- Holds a boat's battery under a deck hatch, with its plug and fuse within reach.
- Datum: the plane of four deck posts' lower ends, at x ±20, y ±35.5, under the hatch's centre; x forward, y to port, z up. The posts take 2.9 mm screws from below.
- Battery: 68 × 37 × 37 mm, 195 g, its centre at y 8.8 and its underside at z −9.3. The hatch lid presses it down with about 10 N.
- A pull ribbon, 12 × 0.4 mm, passes under the battery at x −4.8.
- Beside the battery: a fuse holder 30 × 12 mm and a plug 22 × 10.2 mm, end to end.
- An electronics box hangs below, from x −16 to 47, its roof at z −15.5. Its posts, 6.7 mm across, pass at x 2.2 and 28.2, y ±42.5.
- Water may drip in when the hatch is open, and must not fall on that box.
- 2,000 a year.

Battery, plug and fuse share one shallow tray, so that all three lie under the opening. It is moulded in ASA, 82 × 57 mm inside, 9.3 mm deep, with 1.8 mm walls. Its underside at z −11.1 clears the box by 4.4 mm.

Low ribs, 1.2 mm thick, locate the battery with up to 0.5 mm of play at its ends and inboard side. Full-height partitions would add nothing, since the lid holds the battery down. The bay left beside it is 17 mm wide and takes the fuse holder and plug in line.

A channel 13 mm wide and 0.4 mm deep lets the ribbon lie flush, so the battery doesn't rock on it.

Four ears, 2 mm thick, meet the deck's posts at the rim. They carry about 12 N of battery and lid pressure between them, and clear the box's posts.

A 3.4 mm hole at x −38 drains the floor 20 mm behind the electronics box. The empty boat floats 2° down by the bow, so up to 2.7 mm of water then stays at the tray's front end, held by the 9.3 mm rim; it runs out when a full load brings the stern down. All ribs stand along the mould's pull, so no slide is needed.

The model, in build123d:

```python
"""Battery tray. The battery lies to port between ribs, the plug and the fuse in the bay beside it. Drips from the hatch drain aft, clear of the electronics box."""

import math
from build123d import *

DRAFT = 1
CLEAR_D = 3.4
LID_X = 311.5
LID_SLIDE = 3.8
LID_PLAY = 0.4
HATCH_X = LID_X - (LID_SLIDE - LID_PLAY) / 2
BATTERY_L = 68
BATTERY_W = 37
BATTERY_Y = 8.8
TRAY_DEPTH = 9.3
TRAY_WALL = 1.8
TRAY_L = 82
TRAY_W = 57
TRAY_POST_X = 20
TRAY_POST_Y = 35.5
RIBBON_X, RIBBON_W, RIBBON_T = 305, 12, 0.4


def lean(rise, angle):
    return rise * math.tan(math.radians(angle))


def both(*points):
    """The points, each with its twin on the other side of the centre line."""
    return [(p[0], side * p[1], *p[2:]) for p in points for side in (1, -1)]


def rounded_rectangle(length, width, r, z):
    with BuildSketch(Plane.XY.offset(z)) as outline:
        RectangleRounded(length, width, r) if r > 0 else Rectangle(length, width)
    return outline.face().outer_wire().moved(Location((0, 0, z - outline.face().center().Z)))


class Block(BasePartObject):
    """A rib, pad or pocket: length by width at its tip, larger by its draft toward its root."""

    def __init__(self, length, width, root, tip, r=0, draft=DRAFT, mode=Mode.ADD):
        grow = lean(abs(root - tip), draft)
        ends = [rounded_rectangle(length, width, r, tip), rounded_rectangle(length + 2 * grow, width + 2 * grow, r and r + grow, root)]
        super().__init__(Solid.make_loft(ends, ruled=True), mode=mode)


TRAY_POSTS = both(*[(HATCH_X + s * TRAY_POST_X, TRAY_POST_Y) for s in (1, -1)])
TRAY_RIB_T = 1.2
TRAY_RIB_Y = BATTERY_Y - BATTERY_W / 2 - 0.5 - TRAY_RIB_T / 2

floor = -TRAY_DEPTH
with BuildPart() as tray:
    Block(TRAY_L + 2 * TRAY_WALL, TRAY_W + 2 * TRAY_WALL, 0, floor - TRAY_WALL, r=1 + TRAY_WALL)
    with Locations([(x - HATCH_X, y - math.copysign(1.5, y)) for x, y in TRAY_POSTS]):
        Block(9, 12, 0, -2, r=3)
    Block(TRAY_L, TRAY_W, 1, floor, r=1, mode=Mode.SUBTRACT)
    with Locations([(s * 22, TRAY_RIB_Y) for s in (1, -1)]):
        Block(18, TRAY_RIB_T, floor - 0.5, -1)
    with Locations([(s * (BATTERY_L / 2 + 0.5 + TRAY_RIB_T / 2), BATTERY_Y) for s in (1, -1)]):
        Block(TRAY_RIB_T, 22, floor - 0.5, -1)
    # The ribbon's channel under the battery
    with Locations((RIBBON_X - HATCH_X, BATTERY_Y)):
        Block(RIBBON_W + 1, TRAY_W - 2 * BATTERY_Y, floor + 0.01, floor - RIBBON_T, mode=Mode.SUBTRACT)
    with Locations([(x - HATCH_X, y) for x, y in TRAY_POSTS] + [(3 - TRAY_L / 2, BATTERY_Y)]):
        Hole(CLEAR_D / 2)

result = tray.part
```
